- Small post that holds removable sheet metal inside a vacuum coater. Sixteen carry the liners that catch stray film; two carry hoods over the lamp's sockets.
- It stands on a flat stainless surface: chamber wall or door (8 mm or more), or a 1.5 mm heat shield. Chamber walls must not be pierced.
- The sheet is 0.8 mm (liners) or 1 mm (hoods) with 4.5 mm holes. It is held by M4 × 6 button screws, drilled through so that no air is trapped, with heads 2.2 mm high.
- Under the hoods, screw heads 3 mm high need room between sheet and shield.
- The side walls are 356 mm apart; the open shutters between them span 320 mm, which must stay free between the screw heads on their liners.
- Load: a quarter of a 0.82 kg liner, 2 N.
- 1 × 10⁻⁶ mbar, bake-out at 80 °C; unscrewed for every cleaning.
- 540 a year.

Liners come off for every cleaning, so they need sound threads that do not pierce the chamber wall. The stud is 10 mm bright bar in 304L, drilled 3.3 mm right through, parted off at 8 mm and TIG-welded on. The M4 thread is cut after welding, so heat cannot spoil it.

- **8 mm high:** the screw reaches 6 − 0.8 = 5.2 mm into a thread 6.5 mm deep, so it clamps the sheet before it runs out of thread. Under a hood, 5 mm remain above the 3 mm screw heads.
- **Free width:** stud, sheet and screw head stand 8 + 0.8 + 2.2 = 11 mm off each side wall, which leaves 356 − 22 = 334 mm.
- **10 mm diameter:** this leaves 3 mm of metal round the thread and a flat seat wider than the sheet's 4.5 mm hole.
- **Venting:** air at the bottom of the bore escapes through the drilled screw.
- **Seizing:** bare 304 stainless screws can gall in a 304L thread kept free of grease, and a spoilt stud has to be ground off the wall. The designer who specifies the screws is therefore asked for silver-plated ones, with 3 to 5 µm of silver. That adds at most 4 × 5 = 20 µm to the thread's pitch diameter, within the 22 µm of clearance that a 6g screw has, so the stud keeps a standard M4 6H thread. A screw whose silver has worn through is replaced.

The model, in build123d:

```python
"""Liner stud."""

import math
from build123d import *

PITCH = {3: 0.5, 4: 0.7, 5: 0.8, 6: 1, 8: 1.25, 10: 1.5, 12: 1.75}
STUD_D = 10
STUD_H = 8
STUD_THREAD = 6.5
X = Vector(1, 0, 0)
Z = Vector(0, 0, 1)
O = (0, 0, 0)
ADD, CUT = Mode.ADD, Mode.SUBTRACT


def face_plane(point, way):
    """The plane through point that looks along way; its y is up where it can be."""
    way = Vector(way)
    return Plane(point, x_dir=X if abs(way.Z) > 0.999 else Z.cross(way), z_dir=way)


def facing(point, way, turn=0):
    return face_plane(point, way).location * Rot(Z=turn)


def pegs(d, points, a, b, plane=Plane.XY, mode=ADD):
    """Cylinders at points of the plane, from a to b along its normal."""
    with Locations(*[plane.location * Pos(u, v, (a + b) / 2) for u, v in points]):
        Cylinder(d / 2, abs(b - a), mode=mode)


def holes(d, points, a, b, plane=Plane.XY):
    pegs(d, points, a, b, plane, CUT)


def disc(d, a, b, bore=0):
    turned([(bore / 2, a), (d / 2, a), (d / 2, b), (bore / 2, b)])


def bent_line(points, radii, closed=False):
    """Straights through the points, each corner rounded to its radius."""
    points, knots = [Vector(*p) for p in points], []
    for k, (p, r) in enumerate(zip(points, radii)):
        if not r:
            knots.append((p, None, p))
            continue
        back, on = (points[k - 1] - p).normalized(), (points[(k + 1) % len(points)] - p).normalized()
        half = math.radians(back.get_angle(on)) / 2
        knots.append((p + back * (r / math.tan(half)), p + (back + on).normalized() * (r / math.sin(half) - r), p + on * (r / math.tan(half))))
    with BuildLine() as line:
        for k, (first, middle, last) in enumerate(knots):
            if middle is not None:
                ThreePointArc(first, middle, last)
            following = knots[(k + 1) % len(knots)][0]
            if (closed or k + 1 < len(knots)) and (following - last).length > 1e-6:
                Line(last, following)
    return line.wire()


def outline(points):
    """A face from corners (u, v) or (u, v, radius)."""
    return Face(bent_line([p[:2] for p in points], [p[2] if len(p) > 2 else 0 for p in points], closed=True))


def turned(profile, start=O, way=Z, mode=ADD):
    """Revolves corners (radius, height) about way."""
    revolve(facing(start, way) * (Plane.XZ * outline(profile)), Axis(start, way), mode=mode)


def tap_drill(d, pitch=None):
    return round(d - (pitch or PITCH[d]) + 0.001, 1)


with BuildPart() as p:
    disc(STUD_D, 0, STUD_H, tap_drill(4))
    holes(4, [(0, 0)], STUD_H - STUD_THREAD, STUD_H)  # M4 6H, for silver-plated screws

result = p.part
```
